A stiff pull rod is needed for the ring finger of a body-powered hand: it links a peg on the hand's linkage to a loop of 2 mm cord, and carries 25 N. From the peg's axis, x runs toward the fingers; z runs toward the bones from the middle of the rod's eye. The peg has a 3.4 mm neck under a 4.6 mm head, with 2.7 mm between head and base, and a wall stands 6.7 mm behind its axis. The cord's bight should pull at about x = 45, adjustable by 4.5 mm either way. As the hand closes, a fixed oval guide, 15.2 mm wide and 5 long, with its crown at z = −1.5, moves along the rod: its middle is at about x = 16 with the hand open and 61 in a fist. A palm ridge stands 4.6 mm to one side. The rod must unhook by hand. Yearly need: 100.

The eye must snap and the rod must slide, so I print it in PA12 powder, lying flat with the pull along the layers.

The eye is a keyhole. Its 4.8 mm end passes the peg's head, and the 3.1 mm throat then snaps past the 3.4 mm neck. A 0.6 mm slit lets the sides spring. Unhooking takes 2.7 mm of movement toward the wrist, which the wall allows; hooking on ends with the same movement toward the fingers.

The rod is half round, 4.6 × 1.8 mm, with its crown toward the guide: 25 N on about 7 mm² is 3.6 MPa.

The far end widens to 8.8 × 4.2 mm and is lifted 1.1 mm toward the bones, to stay clear of the guide's crown. A pocket there holds three hooks, 4.5 mm apart, so the cord has a nominal place and one step each way. A hook's 2 × 2.4 mm root sees 5 MPa in shear.

The nose ends at x = 55.5, so a fist draws it behind the guide. A 0.4 mm chamfer leads it back in.

CAD program (FreeCAD, mm):

```python
"""Ring tendon."""

import math
import FreeCAD as App
import Part
from FreeCAD import Vector

RING_X = 92
GLUE_LINE = 0.04
CORD_D, CORD_BORE, CORD_PITCH = 2, 2.2, 3.4
ROUND_W, ROUND_T, ROUND_CROWN = 4.6, 1.8, 0.9
EYE_D, EYE_T, EYE_TAPER = 7.6, 2.4, 11
EYE_SHIFT, EYE_THROAT, EYE_SLIT = 2.7, 3.1, 8  # the peg's head passes the wide end of the keyhole, and its neck snaps through the throat at about 20 N
TENDON_END = -15
WIDE_ROWS = [(-23, 4.2, 1.4, 0), (-20, 6.6, 3, 0.65), (-16, 8.8, 4.2, 1.1), (-5, 8.8, 4.2, 1.1), (0, 8, 4, 1.1)]  # along, width, thickness, lift toward the bone
WIDE_LIFT, WIDE_T = WIDE_ROWS[-2][3], WIDE_ROWS[-2][2]
NOSE_LEAD_IN = 0.4  # a fist draws the nose behind the guide, and this chamfer leads it back in
HOOKS, HOOK_PITCH, HOOK_L, HOOK_W, HOOK_LIP, NOSE_L, FIRST_HOOK = 3, 4.5, 2.4, 2, 0.5, 2.5, -6.2
PULLED = -10.5
PLAY = 0.3
LINK_SPAN = 18
TENDON_LINK_SPAN = 14
PEG_D = 3.4
PEG_HEAD = 4.6
PEG_PLAY = 0.1
PEG_X = PULLED + LINK_SPAN + TENDON_LINK_SPAN


def polar(r, angle):
    return r * math.cos(math.radians(angle)), r * math.sin(math.radians(angle))


def line(a, b):
    return Part.LineSegment(a, b).toShape()


def arc(a, b, c):
    return Part.Arc(a, b, c).toShape()


def spline(p, start, finish):
    """A cubic spline through seven points, one unit of parameter apart, with given end derivatives."""
    q = [p[0], p[0] + start * (1 / 3)] + list(p[1:6]) + [p[6] - finish * (1 / 3), p[6]]
    # The inner poles follow from the points by iteration, which converges fast
    for _ in range(50):
        q[2] = (p[1] * 12 - q[1] * 3 - q[3] * 2) * (1 / 7)
        for i in (3, 4, 5):
            q[i] = (p[i - 1] * 6 - q[i - 1] - q[i + 1]) * 0.25
        q[6] = (p[5] * 12 - q[7] * 3 - q[5] * 2) * (1 / 7)
    curve = Part.BSplineCurve()
    curve.buildFromPolesMultsKnots(q, [4, 1, 1, 1, 1, 1, 4], [float(k) for k in range(7)], False, 3)
    return curve.toShape()


def ring_wire(points):
    """A smooth closed outline through twelve points."""
    p, half = [Vector(*q) for q in points] * 2, len(points) // 2
    way = lambda k: ((p[k + 1] - p[k - 1]) * 8 - (p[k + 2] - p[k - 2])) * (1 / 12)
    return Part.Wire([spline(p[k:k + half + 1], way(k), way(k + half)) for k in (0, half)])


def oval(x, width, top, bottom, fullness):
    """A section across the rod's wide end, between an ellipse and a square."""
    swell = lambda v: math.copysign(abs(v) ** (2 / fullness), v)
    turns = [polar(1, 15 + 30 * k) for k in range(12)]
    return ring_wire([(x, width / 2 * swell(c), (top + bottom) / 2 + (top - bottom) / 2 * swell(s)) for c, s in turns])


def arch(x, width, height, crown):
    """A section across the rod with a flat foot on top, upright sides and a crowned underside."""
    foot = height / 2
    a, b = Vector(x, width / 2, foot), Vector(x, -width / 2, foot)
    c, d = Vector(x, -width / 2, foot - height + crown), Vector(x, width / 2, foot - height + crown)
    return Part.Face(Part.Wire([line(a, b), line(b, c), arc(c, Vector(x, 0, foot - height), d), line(d, a)]))


def slot(a, b, side):
    """A slot with round ends about a and b; side reaches from its middle line to its edge."""
    out = (b - a) * (side.Length / (b - a).Length)
    return Part.Face(Part.Wire([
        line(a + side, b + side),
        arc(b + side, b + out, b - side),
        line(b - side, a - side),
        arc(a - side, a - out, a + side),
    ]))


def hook_x(k):
    """The face of the k-th hook on which the bight pulls, from the tendon's nose."""
    return FIRST_HOOK - k * HOOK_PITCH


end, neck, floor = RING_X + TENDON_END - PEG_X, PEG_D / 2 + PEG_PLAY, WIDE_LIFT - CORD_D / 2

# The eye, tapering tangentially into the rod
r, low = EYE_D / 2, -EYE_T / 2
reach, half_w = EYE_TAPER - EYE_SHIFT, ROUND_W / 2
touch = math.degrees(math.atan2(half_w, reach) + math.acos(r / math.hypot(reach, half_w)))
tx, ty = polar(r, touch)
mx, my = polar(r, (90 + touch) / 2)
p = [Vector(x, y, low) for x, y in [
    (0, r), (-r, 0), (0, -r),
    (EYE_SHIFT, -r), (EYE_SHIFT + mx, -my), (EYE_SHIFT + tx, -ty),
    (EYE_TAPER, -half_w), (EYE_TAPER, half_w),
    (EYE_SHIFT + tx, ty), (EYE_SHIFT + mx, my), (EYE_SHIFT, r),
]]
outline = Part.Wire([
    arc(p[0], p[1], p[2]),
    line(p[2], p[3]),
    arc(p[3], p[4], p[5]),
    line(p[5], p[6]),
    line(p[6], p[7]),
    line(p[7], p[8]),
    arc(p[8], p[9], p[10]),
    line(p[10], p[0]),
])
eye = Part.Face(outline).extrude(Vector(0, 0, EYE_T))

# The keyhole runs out in a slit, so that its sides can spring
below, through = low - 1, EYE_T + 2
eye = eye.cut(Part.makeCylinder(neck, through, Vector(0, 0, below)))
eye = eye.cut(Part.makeBox(EYE_SHIFT, EYE_THROAT, through, Vector(0, -EYE_THROAT / 2, below)))
eye = eye.cut(Part.makeCylinder(PEG_HEAD / 2 + PEG_PLAY, through, Vector(EYE_SHIFT, 0, below)))
slit = slot(Vector(EYE_SHIFT, 0, below), Vector(EYE_SLIT, 0, below), Vector(0, PLAY, 0))
eye = eye.cut(slit.extrude(Vector(0, 0, through)))

stem = arch(EYE_TAPER, ROUND_W, ROUND_T, ROUND_CROWN).extrude(Vector(end - EYE_TAPER + WIDE_ROWS[2][0], 0, 0))

wide = Part.makeLoft([oval(end + x, w, lift + t / 2, lift - t / 2, 3) for x, w, t, lift in WIDE_ROWS], True, False, False, 8)
wide = wide.makeChamfer(NOSE_LEAD_IN, [e for e in wide.Edges if e.CenterOfMass.x > end - 0.01])

rod = eye.fuse(stem).fuse(wide).removeSplitter()

# The pocket with its row of hooks, and the slot through the nose
pocket_l, pocket_w = CORD_BORE - hook_x(HOOKS - 1) - NOSE_L, HOOK_W + 2 * CORD_BORE
rod = rod.cut(Part.makeBox(pocket_l, pocket_w, EYE_D, Vector(end - NOSE_L - pocket_l, -pocket_w / 2, floor)))

top = (WIDE_T + CORD_D) / 2
profile = [(0, 0), (HOOK_L, 0), (HOOK_L, top), (-HOOK_LIP, top), (-HOOK_LIP, CORD_D + PLAY), (0, CORD_D - PLAY), (0, 0)]
hooks = []
for k in range(HOOKS):
    points = [Vector(end + hook_x(k) + x, -HOOK_W / 2, floor + z) for x, z in profile]
    hooks.append(Part.Face(Part.makePolygon(points)).extrude(Vector(0, HOOK_W, 0)))
rod = rod.multiFuse(hooks).removeSplitter()

cord_z = floor + CORD_BORE / 2 + GLUE_LINE
cords = slot(Vector(end, -CORD_PITCH / 2, cord_z), Vector(end, CORD_PITCH / 2, cord_z), Vector(0, 0, CORD_BORE / 2))
rod = rod.cut(cords.extrude(Vector(-NOSE_L, 0, 0)))

result = rod
Part.show(result)
```
